- Closes the outer end of a drone's arm, under the motor, and holds a navigation lamp.
- Datum: the arm tube's axis at the motor mount's end face. z runs outward, y up.
- Mount: 56 mm wide, with an open channel 35 mm wide from y = 20 to 32. M3 threads at x = ±23.5, y = 4.6.
- The motor's flat underside lies at y = 32 and reaches up to 20 mm out over this part. The speed controller in the channel is potted, and all plugs are sealed.
- The 35 mm tube opens just inside the face.
- Leads up to 4.5 mm thick leave the tube, turn upward with their centres 17 mm out, and go back through the channel.
- Lamp: 35 mm across with a 7 mm deep rim, glued in. Its plug enters from behind, 12 mm to the right of the axis seen from outside.
- A metal keel reaches y = -34. When an arm is laid down, it should rest on this part.
- Hosing, sun, knocks. 2,000 a year.

The cap covers two openings of different shape, so it is a square block joined to a round barrel: one moulding in glass-filled nylon with 2 mm walls.

The block is 54 mm wide and covers the channel, but for a 0.5 mm slit that keeps it clear of the motor. The 40 mm barrel shuts the tube. Both are hollow and open into each other, so the leads can turn inside. The room is 20 mm deep, and the outer side of a 4.5 mm lead reaches 19.3 mm.

A hose can drive water in through the slit, and a closed barrel would hold it until it ran into the tube. So the barrel's rim has a notch at its lowest point, between the foot's ribs: 4 mm wide, through the wall, and 2 mm deep from the mount's face. Its flanks lean by 4°, so that the mould's two halves shut on each other there without rubbing.

The barrel runs on 7 mm past the block to form the lamp's seat. A 7 mm hole behind it lets the lamp's plug through, beside the leads.

Two ribs and a bar under the barrel make a foot at y = -38, 4 mm lower than the metal keel. Two ears, 3 mm thick, take the screws. All outside faces have draft, so the part leaves the mould straight.

The part in CadQuery (millimetres):

```python
"""End cap. A square block shuts the mount's channel; the round barrel under it shuts the tube and holds the arm's lamp. The leads turn inside both."""

import math
import cadquery as cq

CLEAR = {3: 3.4, 4: 4.5, 5: 5.5}
SIDES = (1, -1)
MOUNT_TOP = 32
MOUNT_GAP = 0.6
END_SCREWS = (23.5, 4.6)
END_CAP_L, END_CAP_R, END_CAP_WALL, END_BLOCK_W, END_BLOCK_FROM, END_CAP_EAR, END_CAP_FOOT = 22, 20, 2, 54, 11, 3, -38
END_CAP_DRAFT, LAMP_D, LAMP_SEAT = 0.8, 35, 7
LAMP_SOCKET, LAMP_HOLE = 12, 7  # beside the leads' turn
DRAIN_W, DRAIN_DEPTH = 4, 2  # a notch in the barrel's rim, between the foot's ribs
SHUT_OFF = 4  # the lean of the notch's flanks, where steel shuts on steel


def tan(degrees):
    return math.tan(math.radians(degrees))


def rectangle(u0, u1, v0, v1, radius=0):
    sketch = cq.Sketch().push([((u0 + u1) / 2, (v0 + v1) / 2)]).rect(u1 - u0, v1 - v0).reset()
    return sketch.vertices().fillet(radius).reset() if radius else sketch


def prism(sketch, height, taper):
    return cq.Workplane("XY").placeSketch(sketch).extrude(height, taper=taper)


def end_block_outline(wall=0.0):
    return rectangle(wall - END_BLOCK_W / 2, END_BLOCK_W / 2 - wall, END_BLOCK_FROM + wall, MOUNT_TOP - 0.5 - wall, 3.5 - wall)


def end_cap_room(wall):
    # the corners where the barrel's circle meets the block
    corners = cq.selectors.BoxSelector((-END_CAP_R, END_BLOCK_FROM, -1), (END_CAP_R, END_CAP_R, 1))
    sketch = (
        end_block_outline(wall)
        .circle(END_CAP_R - wall)
        .clean()
        .reset()
        .vertices(corners)
        .fillet(1 + wall)
        .reset()
    )
    return prism(sketch, END_CAP_L - wall, END_CAP_DRAFT).faces(">Z").edges().fillet(1)


length = END_CAP_L + LAMP_SEAT
part = prism(end_block_outline(), END_CAP_L, END_CAP_DRAFT).faces(">Z").edges().fillet(2)
part = part.union(cq.Workplane(obj=cq.Solid.makeCone(END_CAP_R, END_CAP_R - tan(END_CAP_DRAFT) * length, length)))
# the seam between the barrel and the block
part = part.edges(cq.selectors.BoxSelector((-18, 10, 1), (18, 19, 23))).fillet(1)
part = part.union(prism(rectangle(-END_BLOCK_W / 2, END_BLOCK_W / 2, MOUNT_GAP, END_BLOCK_FROM + 4, 3), END_CAP_EAR, END_CAP_DRAFT))
for x in (-5, 5):  # the foot, which it stands on when the arm is laid down
    part = part.union(prism(rectangle(x - 1.1, x + 1.1, END_CAP_FOOT + 1, 2 - END_CAP_R), END_CAP_L - 1, 0.6))
part = part.union(prism(rectangle(-8, 8, END_CAP_FOOT, END_CAP_FOOT + 2.6, 0.8), END_CAP_L, 0.6))
part = part.cut(end_cap_room(END_CAP_WALL))

seat = (
    cq.Workplane("XZ")
    .polyline([(0, END_CAP_L), (LAMP_D / 2, END_CAP_L), (LAMP_D / 2 + 0.1, length), (0, length)])
    .close()
    .revolve(360, (0, 0, 0), (0, 1, 0))
    .faces("<Z")
    .edges()
    .fillet(1)
)
screws = (
    cq.Workplane("XY")
    .pushPoints([(side * END_SCREWS[0], END_SCREWS[1]) for side in SIDES])
    .circle(CLEAR[3] / 2)
    .extrude(END_CAP_EAR)
)
lamp_hole = (
    cq.Workplane("XY", origin=(LAMP_SOCKET, 0, END_CAP_L - END_CAP_WALL))
    .circle(LAMP_HOLE / 2)
    .extrude(END_CAP_WALL)
)
part = part.cut(seat).cut(screws).cut(lamp_hole)

top, rim = DRAIN_W / 2, DRAIN_W / 2 + DRAIN_DEPTH * tan(SHUT_OFF)
notch = (
    cq.Workplane("XZ", origin=(0, -(END_CAP_R - END_CAP_WALL - 1), 0))
    .polyline([(-rim, 0), (rim, 0), (top, DRAIN_DEPTH), (-top, DRAIN_DEPTH)])
    .close()
    .extrude(END_CAP_WALL + 2)
)
part = part.cut(notch)  # drains the barrel

result = part
```
